We need a front for the computer bay on a mobile robot. The computer, 110 wide and 72 high, sits 5 mm behind the front faces of two level rails. Measure from the point midway between the rails' centre lines, on those faces.

The rails are 30 high, with their middles at y ±54. Between the mast on one side and a post on the other there are 140 mm, x −70 to 70. M4 threads wait in the rails at x ±45, y 47 and −61. The computer reaches from y −35 to 37.

People brush past it, so no sharp corners. It comes off whenever the computer is serviced. Ten robots a year take one each.

Nothing here asks for a bend. A flat sheet of 5052, 1.5 thick, spans the 108 mm between its screws and only has to bear a hand. It is laser-cut and painted, and weighs about 65 g.

I make it 134 wide, which leaves 3 mm to mast and post. The height of 123 puts both edges on the rails, 7.5 beyond the screws, so the computer is covered with room to spare. Four 4.5 holes match the M4 threads and forgive small errors of the welded rails.

The corners have a radius of 20. At the screws the sheet still keeps its full 7.5 to the edge, because the rounding begins further out. An upright slot of 6 × 50 lies 15 above the middle.

The model, in build123d:

```python
"""Rack front. The origin is the middle of the sheet's outer face: 7 below the point midway between the rails, and 1.5 in front of their faces. y runs up."""

from collections import namedtuple
from build123d import *

CLEAR = {2: 2.4, 2.5: 2.9, 3: 3.4, 4: 4.5, 5: 5.5, 6: 6.6, 8: 9}
DOWN = (0, 0, -1)
RACK_RAILS = (757, 865)
SHEET = 1.5
RACK_FRONT, RACK_FRONT_SLOT, RACK_FRONT_SCREWS = (134, 123, 20), (6, 50), (45, -7)  # wide, high, corner; the screws from the middle of each rail
Drilled = namedtuple("Drilled", "at along d depth tap tap_depth pitch sink reamed", defaults=(0, 0, 0, 0, False))


def clear(at, along, m, deep, sunk=0):
    """A clearance hole; sunk is the size of a countersunk head."""
    return Drilled(at, along, CLEAR[m], deep, sink=round(sunk * m + 0.3, 1) if sunk else 0)


def drill(holes):
    """Cuts drilled, tapped and countersunk holes into the part that is being built."""
    tools = []
    for h in holes:
        above = Plane(Vector(h.at) - Vector(h.along) * 0.5, z_dir=h.along)
        tool = Solid.make_cylinder(h.d / 2, h.depth + 0.5, above)
        if h.tap:
            tool = tool.fuse(Solid.make_cylinder(h.tap / 2, h.tap_depth + 0.5, above))
        if h.sink:
            tool = tool.fuse(Solid.make_cone(h.sink / 2 + 0.5, h.d / 2, (h.sink - h.d) / 2 + 0.5, above))
        tools.append(tool)
    add(tools, mode=Mode.SUBTRACT)


def rack_front_holes():
    return [clear((sx * RACK_FRONT_SCREWS[0], sy * (RACK_RAILS[1] - RACK_RAILS[0]) / 2, 0), DOWN, 4, SHEET) for sx in (1, -1) for sy in (1, -1)]


size = RACK_FRONT[:2]
thick = SHEET
r = RACK_FRONT[2]
holes = rack_front_holes()
windows = [(0, 15, *RACK_FRONT_SLOT, 2.5)]

with BuildPart() as plate:
    with BuildSketch():
        RectangleRounded(*size, r)
        for x, y, long, wide, corner in windows:
            with Locations((x, y)):
                RectangleRounded(long, wide, corner, mode=Mode.SUBTRACT)
    extrude(amount=-thick)
    drill(holes)

result = plate.part
```
